Design the closure for the ends of a vacuum interrupter, one design for both ends, 6,000 a year. It joins an alumina tube, 110 mm outside and 96 mm in the bore, to what passes through the middle: a copper stem at one end and a plastic guide at the other, each 36 mm across with a 56 mm flange that bears on the closure's outer face. The alumina ends 8 mm inward of that face; on the inner side a 58 mm bellows and a ring-shaped field shield, open 64 mm in the middle, its foot flat out to 73 mm across and its wall 83 mm outside, need a flat floor, and the closure must stay vacuum-tight after furnace joining, against 0.1 MPa of outside air.

What decides the material is cooling after the braze: a metal that shrinks more than alumina would pull on the joint and crack the tube. Kovar shrinks nearly as alumina does. It is plated with nickel, which keeps the braze out of its grain boundaries.

The cap is blanked from 1.5 mm sheet, dished and pierced. Air presses on it with 0.1 MPa x 9,500 mm² = 950 N, and the dish makes the thin sheet stiffer than a flat disc. It also sets the floor 6.5 mm beyond the end of the alumina, which gives the bellows that much more length.

The floor is flat out to about 77 mm across, so bellows and field shield both stand on it. The rim is flat again and ends flush with the tube at 110 mm. Both bends have a 4.5 mm inside radius, three times the sheet. One 36 mm hole serves stem and guide, so a single set of tools makes both ends.

The part in OpenSCAD (millimetres):

```openscad
// End cap.

$fn = 240;

CAP_T = 1.5;
CAP_H = 8;
CAP_HOLE = 36;
CAP_BEND = 4.5;
CERAMIC_D = 110;
CAP_LINE = [[CAP_HOLE / 2, CAP_T / 2], [41, CAP_T / 2], [47, CAP_H - CAP_T / 2], [CERAMIC_D / 2, CAP_H - CAP_T / 2]];

BEND_STEPS = 16;

function arc(centre, r, from, to) =
    [for (i = [0:BEND_STEPS])
        let (a = from + (to - from) * i / BEND_STEPS)
        centre + r * [cos(a), sin(a)]];

// One side of the sheet, at this height above its middle line: a bend up, then a bend back to level.
function side(points, radius, height) =
    let (
        slope = points[2] - points[1],
        angle = atan2(slope[1], slope[0]),
        setback = radius * tan(angle / 2)
    )
    concat(
        [points[0] + [0, height]],
        arc(points[1] + [-setback, radius], radius - height, -90, angle - 90),
        arc(points[2] + [setback, -radius], radius + height, angle + 90, 90),
        [points[3] + [0, height]]
    );

// The section of a sheet bent along this middle line, with that inner radius.
module folded(thickness, radius, points) {
    middle = radius + thickness / 2;
    lower = side(points, middle, -thickness / 2);
    upper = side(points, middle, thickness / 2);
    polygon(concat(lower, [for (i = [len(upper) - 1:-1:0]) upper[i]]));
}

rotate_extrude()
    folded(CAP_T, CAP_BEND, CAP_LINE);
```
